Each door of a chip test socket hangs on flat links, two at each end, which swing it up through 86°. One design should serve all eight places, left and right; that makes 4,000 a year.

From the hinge pin's centre, in mm, with the door shut:

- hinge pin at (0, 0), in the fixed base
- door pin at (11.2, 3.7), which carries the door and pushes up with 16 N per link
- drive pin at (15.7, 7.5), which pushes with 28 N per link, nearly level and away from the hinge
- all three pins are 1.96 in diameter and must turn freely
- the space between the neighbours on either face is 1.2 wide

The air round it reaches 125 °C, and play at the pins takes away from the door's pressing stroke.

Three holes in a flat plate are all that is needed, and a flat plate can be turned over, so one piece serves both hands. I cut it by laser from 1 mm stainless 304, which leaves 0.2 mm in the 1.2 mm space.

Since play costs stroke, the holes are finished in a jig to 2.0 mm: 0.04 mm over the pins.

The outline is the triangle of the three centres, widened by 2.5 mm all round. That gives 1.5 mm of metal round each hole and no sharp corners. The weakest section is at the middle hole, where the drive pin's 28 N acts on a lever of 3.5 mm, about 100 N·mm. On a section some 6.5 mm high, less the hole, that and the direct pull come to about 20 MPa. Ordinary soft sheet is plenty.

CAD program (OpenSCAD, mm):

```openscad
// Link. The origin is the hinge pin's centre; x runs opposite to the brief's, so the link is seen from its other face.

$fn = 96;

BASE_PIVOT = [19.2, 16];
NOSE_PIN = [3.5, 23.5];
MIDDLE_PIN = [8, 19.7];
SHEET_T = 1;
LINK_R = 2.5;
PIN_HOLE = 2;
LINK_HOLES = [for (p = [BASE_PIVOT, MIDDLE_PIN, NOSE_PIN]) p - BASE_PIVOT];
eps = 0.01;

module link() {
    difference() {
        linear_extrude(SHEET_T)
            offset(r = LINK_R)
                polygon(LINK_HOLES);
        for (p = LINK_HOLES)
            translate([p[0], p[1], -eps])
                cylinder(r = PIN_HOLE / 2, h = SHEET_T + 2 * eps);
    }
}

link();
```
